An encoder rides on the end of a motor shaft, and its body must be kept from turning. The shaft never runs quite true, so the body has to be free to wander with it.

- Motor side: two M3 threads on Ø65 at 0° and 180°, on pads 10 mm wide and 1 high; inside the pads a recess of Ø57, 4 deep from their faces, has room for screw heads
- Encoder side: two M3 threads on Ø48 at 90° and 270°, on round pads Ø7; body Ø58, 190 g
- The two sets of pads face each other, with only this part between them
- Shaft of Ø12 passes through the middle
- Room: Ø74
- Run-out of 0.05 mm may load the encoder's bearings with 10 N at most
- The body's twisting resonance must lie above 1,000 Hz
- 2,000 a year, dry, warm

Soft sideways and stiff in twist: straight leaves do both, since they bend easily but hardly stretch. So the arm is a flat frame, 55 square, with one leaf along each side. Two opposite leaves carry the ears for the motor, the other two the lugs for the encoder, which frees both directions.

Each leaf is 1 mm wide, 0.8 thick and 38 long, held at its middle, so each half bends over about 15 mm. Four halves give 4 x 12EI/L³ = 170 N/mm; the frame's own give lowers that a little. At 0.05 mm this is 8.5 N. Twist pulls the leaves lengthwise. I estimate 9,000 Nm/rad and a resonance near 1,600 Hz, to be tested.

Hard 301 strip takes the endless bending. A laser cuts it flat in one go, with no die to pay for at this volume. The 14 mm bore clears the shaft by 1 mm.

The part in CadQuery (millimetres):

```python
"""Torque arm. A stiff frame with a leaf along each side: two carry the ears on the motor, two the lugs on the encoder."""

import math
import cadquery as cq

CLEARANCE = {3: 3.4, 4: 4.5, 5: 5.5, 6: 6.6}
ENCODER_PCD = 48
ARM_T, ARM_SIDE, ARM_D, ARM_BORE, LEAF_W, SLIT_W, SLIT_L = 0.8, 55, 71, 14, 1, 1, 38
ARM_PCD = 65
ARM_EAR_W = 7.5
ARM_THREAD = 3


def polar(radius, angle):
    return radius * math.cos(math.radians(angle)), radius * math.sin(math.radians(angle))


def circle_of(diameter, count, first=0):
    return [polar(diameter / 2, first + k * 360 / count) for k in range(count)]


ARM_HOLES = circle_of(ARM_PCD, 2)
ENCODER_HOLES = circle_of(ENCODER_PCD, 2, 90)


def lugs(width):
    """Slots across the two sides that carry the encoder's lugs."""
    return (
        cq.Workplane("XY")
        .pushPoints(circle_of(ARM_SIDE, 2, 90))
        .slot2D(ARM_SIDE - ENCODER_PCD + width, width, 90)
        .extrude(ARM_T)
    )


inside = ARM_SIDE - 2 * LEAF_W
slit_at = (inside - SLIT_W) / 2
slits = (
    cq.Workplane("XY")
    .pushPoints([(-slit_at, 0), (slit_at, 0)])
    .rect(SLIT_W, SLIT_L)
    .extrude(ARM_T)
    .pushPoints([(0, -slit_at), (0, slit_at)])
    .rect(SLIT_L, SLIT_W)
    .extrude(ARM_T)
    .union(lugs(ARM_EAR_W + 2 * SLIT_W))
    .cut(lugs(ARM_EAR_W))
    .intersect(cq.Workplane("XY").rect(inside, inside).extrude(ARM_T))
)
slits = (
    slits.edges("|Z")
    .filter(lambda e: max(abs(e.Center().x), abs(e.Center().y)) > inside / 2 - SLIT_W - 0.01)
    .fillet(0.4)
)

blank = (
    cq.Workplane("XY")
    .rect(ARM_SIDE, ARM_SIDE)
    .extrude(ARM_T)
    .intersect(cq.Workplane("XY").circle(ARM_D / 2).extrude(ARM_T))
    .union(cq.Workplane("XY").slot2D(ARM_PCD + ARM_EAR_W, ARM_EAR_W).extrude(ARM_T))
)
blank = blank.edges("|Z").filter(lambda e: abs(e.Center().x) < ARM_SIDE / 2 + 0.01).fillet(0.5)

arm = (
    blank.cut(slits)
    .faces(">Z")
    .workplane(origin=(0, 0, 0))
    .hole(ARM_BORE)
    .faces(">Z")
    .workplane(origin=(0, 0, 0))
    .pushPoints(ARM_HOLES + ENCODER_HOLES)
    .hole(CLEARANCE[ARM_THREAD])
)

result = arm
```
